- Purpose: the fixed nut for the screw that sets the height of a jointer's outfeed table.
- Datum: the machined deck it stands on, a strip 63 mm wide. The deck is 7 mm thick, with two 9 mm holes 36 mm apart across the strip, reached from below.
- The M12 screw runs parallel to the deck, 64 mm above it, along the middle of the strip.
- Collars 22 mm in diameter on the screw meet the block's two faces to end the travel.
- Thrust along the screw: up to 700 N, from 50 N on the handwheel.
- Turned by hand now and then, greased, in wood dust.
- Quantity: 1,500 a year.

The thrust acts high above the deck, so the foot governs: 700 N x 64 mm = 45 N·m. I saw the block from S235 flat bar, 20 mm thick along the screw, 56 mm wide and 76 mm high. At the foot, less the two bolt holes, this bends it to about 12 MPa.

Two M8 threads, 16 mm deep, take screws from under the deck. They sit on the block's middle line, 10 mm from the edge it would tip over, so together they hold about 4.5 kN, which two M8 screws do easily.

The M12 thread runs through the full 20 mm. For a screw that is turned only to set the table, steel on steel with grease is enough, and no bronze nut is needed. The bar's own flat faces, left unmachined, serve as stops for the collars. All holes are drilled in one jig, and the block is blackened.

CAD program (FreeCAD, mm):

```python
"""Nut block."""

import FreeCAD as App
import Part
from FreeCAD import Vector

DECK = -12
SCREW_N = 52
POST_W = 56
POST_T = 20
POST_PITCH = 36
PITCH = {3: 0.5, 4: 0.7, 5: 0.8, 6: 1, 8: 1.25, 10: 1.5, 12: 1.75}


def tapped(d, depth):
    """A tapped hole up from z = 0. Under a thread the core hole runs on for two pitches."""
    core, end = d - PITCH[d], depth + 2 * PITCH[d]
    profile = Part.makePolygon([
        Vector(0, 0, 0),
        Vector(d / 2, 0, 0),
        Vector(d / 2, 0, depth),
        Vector(core / 2, 0, depth),
        Vector(core / 2, 0, end),
        Vector(0, 0, end + 0.3 * core),
        Vector(0, 0, 0),
    ])
    return Part.Face(profile).revolve(Vector(0, 0, 0), Vector(0, 0, 1), 360)


NUT_H = SCREW_N - DECK + 12

upright = Part.makeBox(POST_T, POST_W, NUT_H, Vector(-POST_T / 2, -POST_W / 2, 0))
upright = upright.cut(
    Part.makeCylinder(12 / 2, POST_T, Vector(-POST_T / 2, 0, NUT_H - 12), Vector(1, 0, 0))
)
for y in (-POST_PITCH / 2, POST_PITCH / 2):
    upright = upright.cut(tapped(8, 16).translated(Vector(0, y, 0)))

result = upright
Part.show(result)
```
